This valve disc of a hydraulic motor slides between the end cover and a valve plate whose face is 7.5 mm ahead of the cover's. The plate has seven 8 mm windows at 21 mm radius from the motor's axis.

An 11.92 mm barrelled pin, leaning 3.45° and centred 2.5 mm ahead of the cover, carries the disc round that axis at 5.62 mm radius, up to 3,420 times a minute.

The disc keeps the oil within it apart from the oil around it, at -25 to 90 °C and up to 155 bar on either side. It must shut whichever window lies at right angles to its offset. On the cover side it holds a 40.9 x 46.1 x 1.4 mm sealing ring over a 41 x 2 mm O-ring. It runs in a 70 mm bore.

Make 10,000 a year. Our lathes cannot cut ring grooves in faces.

The window to be shut lies √(21² + 5.62²) = 21.74 mm from the disc's centre, so a ring-shaped land runs at that radius. It is 8.3 mm wide, which laps the 8 mm window by 0.15 mm a side. The disc is 51.8 mm across and sweeps 63 mm, inside the 70 mm bore.

The land is 7.46 mm thick, leaving 0.04 mm for oil films. Inside it, a 5 mm web puts the 12 mm bore centrally over the pin's barrel. Six 5 mm holes equalise pressure across the web. 155 bar on one face would push with π × (17.6² - 6²) × 15.5 = 13.3 kN.

The rear groove, 3 mm wide and deep, squeezes the O-ring by about 0.4 mm, which holds the sealing ring on the cover.

It is turned from 20MnCr5 bar and case-hardened against wear, with the groove milled. Grinding sizes the bore, both faces and the land's edges, which time the valve.

CAD program (build123d, mm):

```python
"""Commutator."""

from math import atan, hypot, tan
from build123d import *

REAR_Z = -112
WEAR_T = 11.5
STATOR_T = 11.2
FACE_LAYER_T = 2.8
CHANNEL_T = 4
TRANSFER_T = 3
RING_T = 7.5
CHANNEL_LAYERS = 2
OIL_FILM = 0.04
WEAR_Z = REAR_Z - WEAR_T
STATOR_Z = WEAR_Z - STATOR_T
PORT_PLATE_Z = STATOR_Z - FACE_LAYER_T
TRANSFER_Z = PORT_PLATE_Z - CHANNEL_LAYERS * CHANNEL_T - TRANSFER_T
VALVE_PLATE_Z = TRANSFER_Z - CHANNEL_LAYERS * CHANNEL_T - FACE_LAYER_T
RING_Z = VALVE_PLATE_Z - RING_T
OFFSET = 3.5
WINDOW_D = 8
WINDOW_R = 21
VALVE_LAP = 0.15
WEB_T, WEB_FILLET, WEB_HOLE_D, WEB_HOLE_R, WEB_HOLES = 5, 1, 5, 12, 6
VALVE_GROOVE_W, VALVE_GROOVE_DEPTH, VALVE_GROOVE_FILLET = 3, 3, 0.5
NOSE_D = 12
PIVOT_Z = -71
LEAN = atan(OFFSET / (PIVOT_Z - STATOR_Z - STATOR_T / 2))
THROW = (PIVOT_Z - RING_Z - WEB_T / 2) * tan(LEAN)
LAND_R, LAND_W = hypot(WINDOW_R, THROW), WINDOW_D + 2 * VALVE_LAP  # the land covers the window that is changing over
UP = (Align.CENTER, Align.CENTER, Align.MIN)


def make_ring(bore, outside, width):
    with BuildPart() as ring:
        with BuildSketch():
            Circle(outside / 2)
            Circle(bore / 2, mode=Mode.SUBTRACT)
        extrude(amount=width)
    return ring.part


def make_groove(radius, width, depth):
    return make_ring(2 * radius - width, 2 * radius + width, depth)


with BuildPart() as commutator:
    add(make_ring(NOSE_D, 2 * LAND_R + LAND_W, RING_T - OIL_FILM))
    with Locations((0, 0, WEB_T)):
        Cylinder(LAND_R - LAND_W / 2, RING_T, align=UP, mode=Mode.SUBTRACT)
    fillet(commutator.faces().filter_by(Plane.XY).sort_by(Axis.Z)[1].outer_wire().edges(), WEB_FILLET)
    with PolarLocations(WEB_HOLE_R, WEB_HOLES):  # the same pressure on both sides of the web
        Hole(WEB_HOLE_D / 2)
    add(make_groove(LAND_R, VALVE_GROOVE_W, VALVE_GROOVE_DEPTH), mode=Mode.SUBTRACT)
    fillet(commutator.faces().filter_by(Plane.XY).group_by(Axis.Z)[1].edges(), VALVE_GROOVE_FILLET)

result = commutator.part
```
